This pin ties the foot of a front shock absorber to the lower arm of a pickup. Its middle sits in a rubber bushing; its two ends are bolted down.

Datum is the pin's centre. The bushing's eye has a 44 mm bore and is 42 mm wide. The rubber is bonded to the pin over the middle 40 mm and needs at least 8 mm of thickness all round. Two M14 bolts pass square through the pin, 46 mm to each side, and their 30 mm flanges need flat seats. The arm leaves 140 mm along the pin.

The damper pushes with up to 19 kN along the bolts' direction, spread over the rubber, and the eye twists 15° each way. Expect salt water and stones. We need 12,000 a year.

Each bolt takes half of the 19 kN, so the section between rubber and bolt decides the pin. I forge it from C45, then drill, harden and temper it. Forging forms the flats without cutting away bar, and 12,000 a year carries the dies. Blackening wouldn't keep salt water off the steel, and rust pits at the blends could start cracks where the pin is stressed most. So the finish is zinc plating, 12 µm thick and passivated, which still protects where stones chip it. It goes on after the rubber is cured, and only on the steel left exposed, because rubber bonds poorly to passivated zinc and the heat of curing would harm the passivation. I temper the steel to 250 to 300 HV, because much harder steel can turn brittle from the hydrogen of plating, and baking that out would harm the rubber.

The middle is 26 mm round, leaving 9 mm of rubber in the eye. The ends are flattened to 10 mm and are 24 mm wide on the face. A 5 mm blend runs into each flat and ends about 30 mm from centre, just short of the bolt flange at 31 mm.

At that point bending is 9.5 kN × 16 mm / 414 mm³, about 365 MPa, which is why the steel is hardened. The holes are 15.5 mm, the medium clearance for M14. The length of 124 mm lets the flat reach past the outer edge of each flange.

The model, in CadQuery:

```python
"""Bar pin. Round in the bushing, forged flat at both ends. Drawn without its 12 um of zinc."""

import cadquery as cq

pin_d = 26
pin_len = 124
pin_flat = 10
pin_round = 45
pin_blend = 5  # it ends short of an M14 flange, ISO 4161
bolt_hole, bolt_spacing = 15.5, 92  # ISO 273 medium, for two M14 x 1.5 bolts in the lower arm

r, flat, end = pin_d / 2, pin_flat / 2, pin_len / 2
shoulder, neck = pin_round / 2 - 1, pin_round / 2 + pin_blend

side = (
    cq.Workplane("XZ")
    .polyline(
        [
            (0, end),
            (flat, end - 0.5),
            (flat, neck),
            (r + 1, shoulder),
            (r + 1, -shoulder),
            (flat, -neck),
            (flat, -end + 0.5),
            (0, -end),
        ]
    )
    .mirrorY()
    .extrude(pin_d, both=True)
    .edges("|Y")
    .edges(cq.selectors.BoxSelector((-flat - 1, -1, -neck - 1), (flat + 1, 1, neck + 1)))
    .fillet(pin_blend)
)

bolts = (
    cq.Workplane("YZ")
    .pushPoints([(0, -bolt_spacing / 2), (0, bolt_spacing / 2)])
    .circle(bolt_hole / 2)
    .extrude(pin_d, both=True)
)

result = cq.Workplane("XY").circle(r).extrude(end, both=True).intersect(side).cut(bolts)
```
